Each end of a pool cleaner's turbine shaft runs in a ball bearing, and this part holds that bearing in the frame. Two per cleaner make 60,000 a year.

Datum: the shaft's axis and the part's inboard face. Millimetres.

- Ball bearing with plastic rings: 15 × 24 × 5, lying 4.2 to 9.2 outboard. Its inner ring is pressed on a sleeve, 14.7 across beyond the ring, which ends at 12. The sleeve's 17.6 mm flange is inboard. The bearing goes in from inboard and mustn't escape outboard.
- Frame pocket: cheeks 29.1 apart at the axis, floor 15.3 below it, open above, from −3 to 12.5. It sets the gear's centres.
- Frame deck: 17.5 above the axis, with M4 threads 21.5 to either side, at 6.
- Radial load up to 40 N when a wheel jams; 525 rpm.
- Flooded with chlorinated water.

The pocket's cheeks should place the shaft, not the screws. So the body is a round of 29 mm at its inboard end, with 0.05 mm to spare on each side there, and two ears, 3.5 mm thick, lie on the deck and only hold it down. Their 4.5 mm holes leave the M4 screws free.

The bearing's inner ring is already tight on its sleeve. A second press fit would squeeze the plastic rings onto the balls, so the outer ring sits 0.06 mm loose between eight narrow ribs. Only their crests need an exact size, and they carry no draft. A shoulder behind the seat stops the bearing from leaving outboard, and a 15.6 mm hole lets the sleeve through.

Acetal, injection moulded, keeps its size in water. The block is drawn along its bore, and two slides make the screw holes. The neck between body and ears is cored out to avoid a thick lump that would sink.

CAD program (CadQuery, mm):

```python
"""Shaft bearing. The block of a ball bearing. The bore lies along z, and the ears, which sit on the deck, toward +y."""

import math
import cadquery as cq

DRAFT = 1
TAPER = math.tan(math.radians(0.55))
TYRE_R = 87.5
AXLE_Z = TYRE_R
SEAT_RIBS = 8
DECK_Z = 105
JOURNAL_D = 29
JOURNAL_W = 12
EAR_X = 21.5
EAR_T = 3.5
RACE_BORE, RACE_D, RACE_W, RACE_AT, RACE_PLAY = 15, 24, 5, 4.2, 0.06  # a ball bearing of size 6802, how deep it lies in its block, and its play there


def turned(*corners):
    """The solid of revolution of corners (radius, height)."""
    return cq.Workplane("XZ").polyline(corners).close().revolve(360, (0, 0), (0, 1))


def pad(x0, x1, y0, y1, height, radius=0, draft=DRAFT):
    """A block with its sizes at z = 0 that narrows toward its top."""
    sketch = cq.Sketch().push([((x0 + x1) / 2, (y0 + y1) / 2)]).rect(x1 - x0, y1 - y0).reset()
    if radius:
        sketch = sketch.vertices().fillet(radius).reset()
    return cq.Workplane("XY").placeSketch(sketch).extrude(height, taper=draft)


def seat_rib(d, z0, z1):
    """A rib that centres a bearing: its crest has no draft and lies on the diameter d, with a lead-in at each end."""
    crest = d / 2
    ring = turned((crest + 0.6, z0), (crest + 1, z0), (crest + 1, z1), (crest + 0.6, z1), (crest, z1 - 1.4), (crest, z0 + 1.4))
    return ring.intersect(cq.Workplane("XY").box(d, 1.2, z1 - z0 + 2).translate((-d / 2, 0, (z0 + z1) / 2)))


r, deck, reach = JOURNAL_D / 2, DECK_Z - AXLE_Z, EAR_X + 4.5
seat, shoulder, hole = RACE_D / 2 + 0.1, RACE_AT + RACE_W, RACE_BORE / 2 + 0.3
mouth = seat + shoulder * TAPER

# the drafted blocks, drawn too tall and trimmed to one flat top
block = (
    cq.Workplane("XY")
    .circle(r)
    .extrude(JOURNAL_W + 1, taper=0.55)
    .union(pad(-8, 8, r - 4, deck + 1, JOURNAL_W + 1))
    .union(pad(-reach, reach, deck - 0.03, deck + EAR_T + 0.04, JOURNAL_W + 1, 1, 0.55))
    .intersect(cq.Workplane("XY").box(4 * reach, 4 * reach, JOURNAL_W, centered=(True, True, False)))
)

# the pocket under the deck
block = block.cut(pad(-5.6, 5.6, r + 0.2, deck + 0.8, JOURNAL_W - 2.3, 1))

# the bearing's seat and the shaft's hole
block = block.cut(
    turned(
        (0, 0),
        (mouth + 0.4, 0),
        (mouth, 0.4),
        (seat, shoulder),
        (seat - 1.4, shoulder),
        (seat - 1.5, shoulder + 0.6),
        (hole + 0.05, shoulder + 0.6),
        (hole, JOURNAL_W),
        (0, JOURNAL_W),
    )
)
rib = seat_rib(RACE_D + RACE_PLAY, RACE_AT - 1.4, shoulder + 1.4)
for k in range(SEAT_RIBS):
    block = block.union(rib.rotate((0, 0, 0), (0, 0, 1), 360 * k / SEAT_RIBS))

# the screw holes in the ears
block = block.cut(
    cq.Workplane("XZ", origin=(0, deck - 1, JOURNAL_W / 2))
    .pushPoints([(-EAR_X, 0), (EAR_X, 0)])
    .circle(4.5 / 2)
    .extrude(-(EAR_T + 2))
)

result = block
```
